- Closes the underside of a drone's rear frame and carries the electronics and tail cover behind it.
- Datum: on the centre line, 44 mm behind the frame's centre, at its underside; y aft, x to the aircraft's left.
- Frame underside: 232.5 × 62 mm, rising 7.5° forward. M4 from its centre at (±110.75, ±23), and at (±38, −2) for a terminal block. Its aft edge is lowest; water must get out.
- The equipment stands level. Cover posts, M4: (±150, 28), (±105, 48). Receiver, M4: (−67, 36), (−23, 36). Circuit board, M3: (11.5 and 78.5, 14.5 and 57.5).
- Rails outside x ±116 reach y = 1. The cover leaves x ±178, and y up to 78 in the middle, 50 at the sides.
- Carries under 1 kg, in rain and vibration.
- 100 a year.

The sloping frame and the level equipment meet at 7.5°, so one sheet with one shallow bend serves both. It is 1.9 mm 5052, laser-cut and bent, then anodised.

Under the frame the plate is 231.5 mm wide, half a millimetre inside each end, and covers the full 62 mm. Behind the bend it stays narrow until 14 mm, past the rails' ends, then widens to 336 mm to reach the outer cover posts. The rear corners are cut back from y = 40 at the sides to 69 in the middle, which follows the cover and leaves 9 mm there.

The overhang is short and carries under 1 kg, so the sheet needs no rib.

Two 4 mm drains lie at (±80, 23) from the frame's centre, on its low side. All screw holes are plain clearance holes, cut flat before bending. No cable passes through this deck, so it goes without the front deck's 8 mm cable hole at (0, 30), which would serve nothing here and only let spray up between the receiver and the circuit board.

CAD program (CadQuery, mm):

```python
"""Rear deck."""

from math import cos, radians, sin, tan
import cadquery as cq

ARM_PITCH = 7.5  # the arms' planes fall toward the tail, so that the folded arms pass each other; the controller is trimmed to hover nose down
CLEAR = {3: 3.4, 4: 4.5}
RAIL_W = 25.4
RAIL_OUT = 148
RAIL_IN = RAIL_OUT - RAIL_W
SHEET, BEND_R = 1.9, 2
LEG_PLATE = 6.35
FRAME_X = RAIL_IN - LEG_PLATE
FRAME_Y = 31
FRAME_END = 10
FRAME_SCREW = (FRAME_X - FRAME_END / 2 - 0.5, 23)
DECK_BEND = 44
DRAIN_D, DRAINS = 4, [(-80, 23), (80, 23)]  # at the low side of the end frame
CARRIER_SCREWS = [(-38, -2), (38, -2)]
DECK_PLAN = [(FRAME_X - 0.5, 14, 3), (168, 18, 6), (168, 40, 10), (82, 69, 10)]
COVER_POSTS = [(150, 28), (105, 48)]
HUB_AT = (45, 36)
HUB_HOLE = (33.5, 21.5)
MODULE_AT, MODULE_SCREW = (-45, 36), 22
SIDES = (-1, 1)


def sind(angle):
    return sin(radians(angle))


def cosd(angle):
    return cos(radians(angle))


def tand(angle):
    return tan(radians(angle))


def four(x, y):
    return [(i * x, j * y) for i in SIDES for j in SIDES]


def both_sides(half):
    return [*half, *[(-x, y) for x, y in reversed(half)]]


def around(centre, spots):
    return [(centre[0] + x, centre[1] + y) for x, y in spots]


MODULE_SCREWS = [(k * MODULE_SCREW, 0) for k in SIDES]

# The bent sheet, with the inner corner of its bend at the origin
corner = (-SHEET * tand(ARM_PITCH / 2), -SHEET)
length = DECK_BEND + FRAME_Y
tip = (corner[0] - length * cosd(ARM_PITCH), corner[1] + length * sind(ARM_PITCH))
lip = (tip[0] + SHEET * sind(ARM_PITCH), tip[1] + SHEET * cosd(ARM_PITCH))
sheet = (
    cq.Workplane("YZ", origin=(-200, 0, 0))
    .polyline([(200, -SHEET), corner, tip, lip, (0, 0), (200, 0)])
    .close()
    .extrude(400)
    .edges(cq.selectors.NearestToPointSelector((0, 0, 0)))
    .fillet(BEND_R)
    .edges(cq.selectors.NearestToPointSelector((0, *corner)))
    .fillet(BEND_R + SHEET)
)

# The deck from above
plan = (
    cq.Workplane("XY", origin=(0, 0, -20))
    .polyline(both_sides([(FRAME_X - 0.5, -DECK_BEND - FRAME_Y), *[(x, y) for x, y, r in DECK_PLAN]]))
    .close()
    .extrude(40)
)
for x, y, r in DECK_PLAN:
    plan = plan.edges("|Z").filter(lambda e: abs(e.Center().y - y) < 0.1).fillet(r)

plate = sheet.intersect(plan)

# The holes of the level part
level = cq.Workplane("XY")
m4 = both_sides(COVER_POSTS) + around(MODULE_AT, MODULE_SCREWS)
for d, spots in [(CLEAR[4], m4), (CLEAR[3], around(HUB_AT, four(*HUB_HOLE)))]:
    plate = plate.copyWorkplane(level).pushPoints(spots).hole(d)

# The holes of the tilted part, from the middle of the end frame
tilted = cq.Workplane(
    cq.Plane(
        origin=(0, -DECK_BEND * cosd(ARM_PITCH), DECK_BEND * sind(ARM_PITCH)),
        xDir=(1, 0, 0),
        normal=(0, sind(ARM_PITCH), cosd(ARM_PITCH)),
    )
).workplane(offset=1)
for d, spots in [(CLEAR[4], four(*FRAME_SCREW) + CARRIER_SCREWS), (DRAIN_D, DRAINS)]:
    plate = plate.copyWorkplane(tilted).pushPoints(spots).hole(d, SHEET + 2)

result = plate
```
